- An upright in the side frame of a 150 kg tracked robot. It holds the upper frame tube above the lower one, which carries the road wheels.
- Below: the flat top of a steel tube, 50 high x 30 wide with a 2 mm wall, bought in full lengths.
- Above: the flat underside of a steel tube 30 mm wide, 65 mm higher. Both tubes have 3 mm corner radii, which leave a flat 24 mm wide. They lie in one vertical plane, and their sides must stay flush for plates and bushes.
- Worst load, if one upright carries its side alone: 750 N down, with 130 N m of bending across the robot from the belt's offset and from skidding turns. Diagonals take the fore-and-aft loads.
- Outdoors, with mud and stones.
- Four a year.

Bending across the robot governs, and the 30 mm frame width limits the depth available against it. A piece of the lower tube's own stock, 50 x 30 x 2 in S235, fits that width exactly and means no second size to buy.

I stand it with the 50 mm side along the robot. Its modulus across the 30 mm depth is about 3,000 mm³, so 130 N m gives 43 MPa. The 750 N on about 300 mm² adds 2.5 MPa. Mild steel yields at 235 MPa, which leaves room for the welds and for shocks.

Both ends are sawn square at 65 mm, the gap itself. The post then stands with its two 30 mm walls on the tubes' flats and sets the spacing while the frame is welded all round. Its 50 mm walls stand over the tubes' rounded corners, where a gap opens from 0.2 mm at the wall's inner face to 3 mm at its outer face. These walls carry most of the bending, so that groove must be filled with weld to at least the wall's 2 mm, then ground flush with the tubes' sides. It has no holes, and it is painted with the frame.

The part in build123d (millimetres):

```python
"""Post."""

import math
from build123d import *

BELT_BACK = 5.5
BELT_TOOTH = 2.5
LUG_H = 18
WHEEL_R = 60
AXLE_Z = WHEEL_R + BELT_TOOTH + BELT_BACK + LUG_H
TUBE_W = 30
TUBE_R = 3
RAIL_H = 70
RAIL_Z = 211
RAIL_BOTTOM = RAIL_Z - RAIL_H / 2
BEAM_H = 50
BEAM_WALL = 2
STRUT_H = RAIL_BOTTOM - AXLE_Z - BEAM_H / 2


def outline(*corners):
    """A face through corners (x, y), or (x, y, radius) where they are rounded."""
    if sum(a[0] * b[1] - b[0] * a[1] for a, b in zip(corners, corners[1:] + corners[:1])) < 0:
        corners = corners[::-1]
    points, bends = [Vector(c[0], c[1]) for c in corners], []
    for k, (corner, p) in enumerate(zip(corners, points)):
        r = corner[2] if len(corner) > 2 else 0
        back, on = (points[k - 1] - p).normalized(), (points[(k + 1) % len(points)] - p).normalized()
        half = math.radians(back.get_angle(on)) / 2
        bends.append((p + back * (r / math.tan(half)), p + (back + on).normalized() * (r / math.sin(half) - r), p + on * (r / math.tan(half))) if r else (p,))
    edges = []
    for bend, following in zip(bends, bends[1:] + bends[:1]):
        if len(bend) == 3:
            edges.append(Edge.make_three_point_arc(*bend))
        if (bend[-1] - following[0]).length > 1e-6:
            edges.append(Edge.make_line(bend[-1], following[0]))
    return Face(Wire(edges))


def rectangle(x0, y0, x1, y1, r=0):
    return outline((x0, y0, r), (x1, y0, r), (x1, y1, r), (x0, y1, r))


def box_section(w, h, wall):
    return Face(rectangle(-w / 2, -h / 2, w / 2, h / 2, TUBE_R).outer_wire(), [rectangle(wall - w / 2, wall - h / 2, w / 2 - wall, h / 2 - wall, TUBE_R - wall).outer_wire()])


with BuildPart() as post:
    extrude(box_section(BEAM_H, TUBE_W, BEAM_WALL), STRUT_H)

result = post.part
```
